A tractor's steered front wheel hangs on a knuckle that turns about an upright kingpin. This piece ties the knuckle's top to the pin. Datum: the pin's axis, with y toward the wheel.

- The pin is 30 mm across; a bought bronze bush, 36 mm outside and 20 mm long with a grease hole, goes between
- The knuckle offers two flat lugs, level with the bush's lower end, with M12 threads at x = ±77, y = 45 mm
- The knuckle's drum rises as a wall from y = 67 mm
- 15 kN on the wheel, 140 mm outboard, pulls at the bush with 10.4 kN
- It swings up to 52° and must be greased from outside
- On the left, an angle sensor sits on top with two M5 screws at x = ±28 mm
- 240 a year, in mud and spray

Everything lies in one plane, so a flat plate will do. I cut it by laser from 20 mm S355, as thick as the bush is long. The bush's seat is then bored on the mill, because a laser edge isn't round enough for a press fit.

The load puts 10,400 / (30 × 20) = 17 MPa on the bush, modest for greased bronze that turns slowly. Two M12 bolts clamp the plate, and friction holds it sideways.

The plate is 192 mm wide over the lugs and stops 2 mm short of the drum. Away from the wheel it narrows to a nose 34 mm from the axis. A grease nipple screws into that edge, with a 5 mm drilling to the bush.

Both plates get the M5 threads, though only the left one carries a sensor, so one part serves both sides.

CAD program (build123d, mm):

```python
"""Kingpin yoke."""

import math
from functools import cache
from build123d import *

CUT = Mode.SUBTRACT
FROM_ABOVE = Plane((0, 0, 0), (1, 0, 0), (0, -1, 0))  # sketch in (x, z), depth toward -y, away from the wheel
CLEAR = {3: 3.4, 4: 4.5, 5: 5.5, 6: 6.6, 8: 9, 10: 11, 12: 13.5, 16: 17.5, 20: 22}
ORIGIN = [(0, 0)]


def sin(angle):
    return math.sin(math.radians(angle))


def tan(angle):
    return math.tan(math.radians(angle))


def symmetric(half):
    """A closed outline from its right half, listed from the bottom up."""
    return [*half, *[(-p[0], *p[1:]) for p in half[::-1] if p[0]]]


def outline(corners):
    """A sketch through corners (x, y) or (x, y, fillet radius)."""
    if sum(a[0] * b[1] - a[1] * b[0] for a, b in zip(corners, [*corners[1:], corners[0]])) < 0:
        corners = corners[::-1]
    spots, bends, edges = [Vector(c[0], c[1]) for c in corners], [], []
    for k, (corner, spot) in enumerate(zip(corners, spots)):
        radius = corner[2] if len(corner) > 2 else 0
        back, ahead = (spots[k - 1] - spot).normalized(), (spots[(k + 1) % len(spots)] - spot).normalized()
        half = back.get_angle(ahead) / 2
        bends.append((spot + back * radius / tan(half), spot + (back + ahead).normalized() * (radius / sin(half) - radius),
                      spot + ahead * radius / tan(half)) if radius else (spot,))
    for bend, following in zip(bends, bends[1:] + bends[:1]):
        if len(bend) > 1:
            edges.append(Edge.make_three_point_arc(*bend))
        if (bend[-1] - following[0]).length > 1e-6:
            edges.append(Edge.make_line(bend[-1], following[0]))
    return Face(Wire(edges))


def pad(sketch, start, end, plane=Plane.XY, mode=Mode.ADD, taper=0):
    """Extrudes a sketch, a list of sketches or a list of corners between two depths."""
    faces = [sketch] if isinstance(sketch, Face) else sketch if isinstance(sketch[0], Face) else [outline(sketch)]
    level = plane.offset(start)
    if taper:
        add([Solid.extrude_taper(level * face, plane.z_dir * (end - start), taper) for face in faces], mode=mode)
    else:
        extrude([level * face for face in faces], amount=end - start, dir=plane.z_dir, mode=mode)


def boss(diameter, start, end, at=ORIGIN, plane=Plane.XY, mode=Mode.ADD):
    with Locations(*[plane.location * Pos(x, y, (start + end) / 2) for x, y in at]):
        Cylinder(diameter / 2, abs(end - start), mode=mode)


def hole(diameter, start, end, at=ORIGIN, plane=Plane.XY):
    boss(diameter, start, end, at, plane, CUT)


NIPPLE_THREAD = 6


def grease_way(mouth, end, at, plane):
    """The thread of a grease nipple, and the drilling from it to a bush."""
    hole(6, mouth, mouth + math.copysign(NIPPLE_THREAD + 1, end - mouth), at, plane)
    hole(5, mouth, end, at, plane)


DRUM_BACK = 67
YOKE = 20
YOKE_BOLTS = [(-77, 45), (77, 45)]
YOKE_BUSH = (30, 36, 20)
YOKE_NOSE = -34
SENSOR_SCREWS = [(-28, 0), (28, 0)]


@cache
def make_kingpin_yoke():
    with BuildPart() as yoke:
        pad(symmetric([(36, YOKE_NOSE, 25), (96, 26, 12), (96, DRUM_BACK - 2, 12)]), 0, YOKE)
        hole(YOKE_BUSH[1], 0, YOKE)
        grease_way(-YOKE_NOSE, 0, [(0, YOKE / 2)], FROM_ABOVE)
        hole(CLEAR[12], 0, YOKE, YOKE_BOLTS)
        hole(5, 0, YOKE, SENSOR_SCREWS)
    return yoke.part


result = make_kingpin_yoke()
```
